- Job: stands on a table, carries a robot's shoulder drive and houses its wiring. 1,500 a year.
- Datum: shoulder axis (z) on the table face; the rear is +x.
- Table: M8 bolts at (−35, ±75) and (115, ±75); 6 mm dowels at (−50, ±60).
- Drive flange at z = 147: Ø117, spigot Ø90 x 7, six M5 on Ø104. Its motor is lowered through from above; its plugs reach 44 from the axis and its end is at z = 32.
- Connector plate: back at x = 135, 98 wide, z = 4 to 126; top lip at z = 132. The harness drops through at (105, 0), and the plate draws out rearward with it, once lifted 5 mm: the screw heads under its lip span 40.5.
- Floor plate, 1.5 thick, with 1.65 high screw heads, all above z = 0.
- Two M8 stop posts at (87, ±46), z = 132.
- Earth: the base gets it from the connector plate, so its milled rear stays bare of paint. Two M4 threads for earth screws go through the foot at (89, ±75).
- Loads: 73 N m about the axis, 40 N m tilting.
- Dry indoor use.

The part is a column and a box in one, hollow and open below, with flat seats on three sides. Gravity die casting in A356 suits that at 1,500 a year. A core forms the room from below and a slide forms the rear window, with the slot above it for the harness.

Walls are about 7 mm, or 9 mm under the raised skirt, with 1° of draft. The foot is 12 mm thick for the table bolts.

The column's top is a ring 16 mm deep, bored Ø90. That passes the motor's plugs with 1 mm to spare and leaves 13.5 mm of width for the M5 threads. Bosses thicken the roof to 17 mm for the M8 stop screws.

Foot, rear and column top carry 1.5 mm of stock and are milled; on the rear, the draft makes that 3.8 mm down at the foot. The floor plate's recess is cast, and 4 mm deep once the foot is milled, so plate and screw heads stay off the table. The core's rear corners have a radius of 5.5 mm, which keeps the metal there from getting much thicker than the walls.

CAD program (FreeCAD, mm):

```python
"""Base."""

import FreeCAD as App
import Part
from FreeCAD import Vector
from math import cos, radians, sin, sqrt, tan


def circle_of(d, count, start=0.0):
    return [(d / 2 * cos(radians(start + 360 * k / count)), d / 2 * sin(radians(start + 360 * k / count))) for k in range(count)]


def both_sides(*spots):
    return [(x, side * y) for x, y in spots for side in (-1, 1)]


def slope(angle):
    return tan(radians(angle))


CONDUIT_X = 105
PITCH = {3: 0.5, 4: 0.7, 5: 0.8, 8: 1.25, 10: 1.5}
TAP_DRILL = {3: 2.5, 4: 3.3, 5: 4.2, 8: 6.8, 10: 8.5}
CLEAR = {3: 3.4, 4: 4.5, 5: 5.5, 8: 9}
THREAD_L = {3: 8, 4: 9.5, 5: 10, 10: 16}  # blind threads
POINT = 140  # of the drills
LEAD_IN = 0.5
STOCK, CAST_R, EDGE_BREAK = 1.5, 1.5, 0.4  # of castings: machining stock, least fillet, chamfer round their milled faces
FOOT_T, FOOT_FRONT, FOOT_W, FOOT_R, FOOT_REAR_R = 12, 68, 170, 28, 12
BOLT_X, BOLT_SQUARE = -35, 150
FOOT_BOLTS = both_sides((BOLT_X, BOLT_SQUARE / 2), (BOLT_X + BOLT_SQUARE, BOLT_SQUARE / 2))
FOOT_DOWELS, FOOT_DOWEL_D = both_sides((-50, 60)), 6
FOOT_EARTHS = both_sides((89, BOLT_SQUARE / 2))
COLUMN_D, COLUMN_H, BOX_H, BOX_REAR, BOX_R, BASE_DRAFT = 117, 147, 132, 135, 5, 1
COLUMN_BLEND, COLUMN_BLEND_ARC = 3, 60  # where the column leaves the box: radius, and degrees to each side
SKIRT_T, SKIRT_BEVEL, SKIRT_LOW, SKIRT_HIGH = 2, 2.5, 22, 124
SKIRT_SWEEP = [(0, SKIRT_LOW), (44, 31), (73, 47), (95, 69), (109, 90), (118, 112), (123, 121), (131, SKIRT_HIGH)]
BASE_WALL, REAR_WALL, NECK_T, NECK_D = 7, 7, 16, 90
ROOM_CORNER = 5.5  # the core reaches far into the rear corners, so that they freeze with the walls
WINDOW_W, WINDOW_LOW, WINDOW_HIGH, HARNESS_HOLE, HARNESS_SLOT = 80, 18, 118, 42.5, 39
FLOOR_R, FLOOR_REAR, FLOOR_RECESS = 62.5, 130, 4
FLOOR_SCREWS = [(-58, 0), *both_sides((10, 58), (100, 58))]
POSTS = both_sides((87, 46))
POST_BOSS = 17
PLATE_SCREWS = [(y, z) for z in (10, 66, 120) for y in (-44, 44)]
PLATE_TOP_SCREWS = both_sides((129, 24))
FLANGE_PCD = 104
FLANGE_SCREWS = circle_of(FLANGE_PCD, 6, 30)
ORIGIN = Vector(0, 0, 0)
UP, DOWN, FORWARD = Vector(0, 0, 1), Vector(0, 0, -1), Vector(-1, 0, 0)
XZ = App.Rotation(Vector(1, 0, 0), 90)
YZ = App.Rotation(Vector(1, 1, 1), 120)


def level(z):
    return App.Placement(Vector(0, 0, z), App.Rotation())


def back_face(x):
    """A face that looks to the rear; places on it are (y, height)."""
    return App.Placement(Vector(x, 0, 0), YZ)


def at_height(spots, z):
    return [Vector(x, y, z) for x, y in spots]


def cone(d0, z0, d1, z1, x=0):
    return Part.makeCone(d0 / 2, d1 / 2, z1 - z0, Vector(x, 0, z0))


def outline(plane, corners):
    """A closed wire on the plane; a third number rounds that corner."""
    points = [plane.multVec(Vector(c[0], c[1], 0)) for c in corners]
    bends = []
    for k, corner in enumerate(corners):
        p = points[k]
        if len(corner) == 2:
            bends.append([p])
            continue
        r = corner[2]
        a = (points[k - 1] - p).normalize()
        b = (points[(k + 1) % len(points)] - p).normalize()
        half = a.getAngle(b) / 2
        middle = (a + b).normalize() * (r / sin(half) - r)
        bends.append([p + a * (r / tan(half)), p + middle, p + b * (r / tan(half))])
    edges = []
    for k, bend in enumerate(bends):
        last = bends[k - 1][-1]
        if (bend[0] - last).Length > 1e-6:
            edges.append(Part.LineSegment(last, bend[0]).toShape())
        if len(bend) == 3:
            edges.append(Part.Arc(*bend).toShape())
    return Part.Wire(edges)


def oblong(plane, x0, x1, y0, y1, r0, r1, height, taper):
    """A block on the plane with round corners, r0 at x0 and r1 at x1; it narrows by the taper."""
    wires = []
    for rise in (0, height):
        d = rise * slope(taper)
        corners = [(x0 + d, y0 + d, r0 - d), (x1 - d, y0 + d, r1 - d), (x1 - d, y1 - d, r1 - d), (x0 + d, y1 - d, r0 - d)]
        wires.append(outline(plane * level(rise), corners))
    return Part.makeLoft(wires, True, True)


def dee(r, rear, z, corner):
    """A half round in front, run out straight to the rear."""
    k = corner * (1 - sqrt(0.5))
    curves = [
        Part.Arc(Vector(0, r, z), Vector(-r, 0, z), Vector(0, -r, z)),
        Part.LineSegment(Vector(0, -r, z), Vector(rear - corner, -r, z)),
        Part.Arc(Vector(rear - corner, -r, z), Vector(rear - k, k - r, z), Vector(rear, corner - r, z)),
        Part.LineSegment(Vector(rear, corner - r, z), Vector(rear, r - corner, z)),
        Part.Arc(Vector(rear, r - corner, z), Vector(rear - k, r - k, z), Vector(rear - corner, r, z)),
        Part.LineSegment(Vector(rear - corner, r, z), Vector(0, r, z)),
    ]
    return Part.Wire([c.toShape() for c in curves])


def dee_block(r, rear, z, corner, height, taper):
    d = height * slope(taper)
    return Part.makeLoft([dee(r, rear, z, corner), dee(r - d, rear - d, z + height, corner - d)], True, True)


def sunk(part, spots, into, steps):
    """Holes into the part, each of the steps (diameter, depth)."""
    section = [ORIGIN] + [Vector(d / 2, 0, -depth) for d, depth in steps]
    if steps[-1][0]:
        section.append(Vector(0, 0, -steps[-1][1]))
    tool = Part.Face(Part.makePolygon(section + [ORIGIN])).revolve(ORIGIN, UP, 360)
    turn = App.Rotation(DOWN, into)
    return part.cut([tool.transformed(App.Placement(spot, turn).toMatrix()) for spot in spots])


def drilled(part, spots, into, d, depth):
    return sunk(part, spots, into, [(d, 0), (d, depth)])


def seat(part, spots, into, d, depth):
    """A bore with its lead-in."""
    return sunk(part, spots, into, [(d + 2 * LEAD_IN, 0), (d, LEAD_IN), (d, depth)])


def drill_depth(m, depth):
    return depth + 2 * PITCH[m]


def drill_tip(d):
    return d / 2 / slope(POINT / 2)


def tapped(part, spots, into, m, depth):
    """Blind threads, with the tap drill's hole beyond them."""
    core, deep = TAP_DRILL[m], drill_depth(m, depth)
    return sunk(part, spots, into, [(m, 0), (m, depth), (core, depth), (core, deep), (0, deep + drill_tip(core))])


def edges_at(part, z):
    return [e for e in part.Edges if abs(e.BoundBox.ZMin - z) < 0.01 and abs(e.BoundBox.ZMax - z) < 0.01]


def column_r(z):
    return COLUMN_D / 2 + (COLUMN_H - z) * slope(BASE_DRAFT)


def cast_rear(z):
    return BOX_REAR + STOCK + (BOX_H - z) * slope(BASE_DRAFT)


def skirt_side(out):
    """The outline of the raised skirt on a plane so far outside the base's flank: it sinks outward, which bevels its edge."""
    drop, far = out / SKIRT_T * SKIRT_BEVEL, BOX_REAR + 30

    def on(x, z):
        return Vector(x, column_r(z) + out, z)

    sweep = [on(x + (drop / 2 if x else 0), z - drop) for x, z in SKIRT_SWEEP]
    curve = Part.BSplineCurve()
    curve.interpolate(Points=sweep, InitialTangent=Vector(1, 0, 0), FinalTangent=Vector(1, 0, 0))
    rest = Part.makePolygon([sweep[-1], on(far, SKIRT_HIGH - drop), on(far, 0), on(0, 0), sweep[0]])
    return Part.Wire([curve.toShape()] + rest.Edges)


def base_skin():
    """The base's outside as cast."""
    top, far, eave = COLUMN_H + STOCK, BOX_REAR + 30, BOX_H - 2 * BOX_R
    side = Part.makeLoft([skirt_side(-SKIRT_T), skirt_side(SKIRT_T)], True, True)
    end = min(side.Faces, key=lambda f: f.CenterOfMass.x)
    front = Part.Face(end.OuterWire).revolve(ORIGIN, UP, 180)
    column = cone(2 * column_r(0), 0, 2 * column_r(top), top)
    section = [(-column_r(0), 0), (column_r(0), 0), (column_r(BOX_H), BOX_H, BOX_R), (-column_r(BOX_H), BOX_H, BOX_R)]
    box = Part.Face(outline(back_face(0), section)).extrude(Vector(far, 0, 0))
    slab = Part.makeBox(2 * far, 2 * far, FOOT_T + STOCK, Vector(-far, -far, -STOCK))
    base = side.fuse(front).fuse(side.mirror(ORIGIN, Vector(0, 1, 0))).fuse(column).fuse(box).fuse(slab)

    foot = oblong(level(-STOCK), -FOOT_FRONT, cast_rear(-STOCK), -FOOT_W / 2, FOOT_W / 2, FOOT_R, FOOT_REAR_R, top + STOCK + 1, BASE_DRAFT)
    base = base.common(foot)

    # where the skirt stands on the foot
    reach = column_r(0) + SKIRT_T + 3
    base = base.makeFillet(3, [e for e in edges_at(base, FOOT_T) if abs(e.CenterOfMass.y) < reach and -reach < e.CenterOfMass.x < BOX_REAR])

    corner, out = column_r(BOX_H), 2 * COLUMN_BLEND
    crest = BOX_H + COLUMN_BLEND / slope(45 + BASE_DRAFT / 2) * cos(radians(BASE_DRAFT))  # where the blend runs out into the column
    blend = [(corner - 1, BOX_H - 1), (corner + out, BOX_H - 1), (corner + out, BOX_H), (corner, BOX_H, COLUMN_BLEND), (column_r(crest), crest), (corner - 1, crest)]
    plane = App.Placement(ORIGIN, App.Rotation(UP, -COLUMN_BLEND_ARC) * XZ)
    base = base.fuse(Part.Face(outline(plane, blend)).revolve(ORIGIN, UP, 2 * COLUMN_BLEND_ARC))

    rear = [(far, eave), (cast_rear(eave), eave), (cast_rear(BOX_H), BOX_H, BOX_R), (BOX_REAR - 10, BOX_H), (BOX_REAR - 10, top), (far, top)]
    plane = App.Placement(Vector(0, -FOOT_W / 2, 0), XZ)
    base = base.cut(Part.Face(outline(plane, rear)).extrude(Vector(0, FOOT_W, 0)))
    return base.removeSplitter()


def base_room():
    """What the die's core leaves hollow."""
    ceiling, neck, top = BOX_H - BASE_WALL, COLUMN_H - NECK_T, COLUMN_H + STOCK
    room = dee_block(column_r(0) - BASE_WALL, BOX_REAR - REAR_WALL + 1, 0, ROOM_CORNER, ceiling, BASE_DRAFT)
    room = room.makeFillet(3, edges_at(room, ceiling))
    for x, y in POSTS:
        y0, y1 = sorted((y * 0.82, y * 1.5))
        room = room.cut(oblong(level(BOX_H - POST_BOSS), x - 8, x + 8, y0, y1, 7, 7, POST_BOSS, -3))
    hollow = cone(2 * (column_r(ceiling) - BASE_WALL - 3), ceiling - 5, 2 * (column_r(ceiling) - BASE_WALL - 3.5), neck)
    room = room.fuse(hollow.makeFillet(CAST_R, edges_at(hollow, neck)))
    room = room.fuse(cone(NECK_D - 2 * STOCK, neck, NECK_D - 2 * STOCK - 1.5, top))
    room = room.fuse(cone(HARNESS_HOLE + 0.8, ceiling - 5, HARNESS_HOLE, BOX_H, CONDUIT_X))
    recess = dee_block(FLOOR_R + 2.2, FLOOR_REAR + 2.2, -STOCK, 7, FLOOR_RECESS + STOCK, 5)
    room = room.fuse(recess.makeFillet(CAST_R, edges_at(recess, FLOOR_RECESS)))
    return room.removeSplitter()


def base_window():
    """The opening behind the connector plate, and the slot through which the plate draws out with its harness; a slide forms both."""
    end = BOX_REAR + 35
    window = oblong(back_face(BOX_REAR - 15), -WINDOW_W / 2 + 0.5, WINDOW_W / 2 - 0.5, WINDOW_LOW + 0.5, WINDOW_HIGH - 0.5, 6, 6, end - BOX_REAR + 15, -3)
    slot = oblong(back_face(CONDUIT_X + 8), -HARNESS_SLOT / 2, HARNESS_SLOT / 2, WINDOW_HIGH - 10, BOX_H + 5, 2, 2, end - CONDUIT_X - 8, -3)
    return window.fuse(slot).removeSplitter()


def faced_base():
    """The casting with its foot, its rear and the top of its column milled."""
    milled = Part.makeBox(FOOT_W + BOX_REAR, 2 * FOOT_W, COLUMN_H, Vector(-FOOT_W, -FOOT_W, 0))
    return base_skin().cut(base_room()).cut(base_window()).common(milled)


def rear_edges(part):
    """Those that are square: along the top and at the foot's corners the rear runs out into cast rounds."""
    return [
        e for e in part.Edges
        if e.BoundBox.XMin > BOX_REAR - 0.01
        and abs(e.CenterOfMass.y) < FOOT_W / 2 - FOOT_REAR_R / 2
        and e.BoundBox.ZMin < BOX_H - BOX_R / 2
        and e.BoundBox.ZMax > 0.01  # the lowest one belongs to the underside
    ]


base = faced_base()
base = base.makeChamfer(EDGE_BREAK, [*edges_at(base, 0), *rear_edges(base), max(edges_at(base, COLUMN_H), key=lambda e: e.Length)])
base = seat(base, [Vector(0, 0, COLUMN_H)], DOWN, NECK_D, NECK_T + 1)
base = tapped(base, at_height(FLANGE_SCREWS, COLUMN_H), DOWN, 5, THREAD_L[5])
base = drilled(base, at_height(POSTS, BOX_H), DOWN, 8, POST_BOSS)
base = drilled(base, at_height(PLATE_TOP_SCREWS, BOX_H), DOWN, 3, BOX_H - WINDOW_HIGH + 1)
for spots, d in ((FOOT_BOLTS, CLEAR[8]), (FOOT_DOWELS, FOOT_DOWEL_D), (FOOT_EARTHS, 4)):
    base = drilled(base, at_height(spots, 0), UP, d, FOOT_T)
base = tapped(base, at_height(FLOOR_SCREWS, FLOOR_RECESS), UP, 3, THREAD_L[3])
base = drilled(base, [Vector(BOX_REAR, y, z) for y, z in PLATE_SCREWS], FORWARD, 3, REAR_WALL + 4)

result = base
Part.show(result)
```
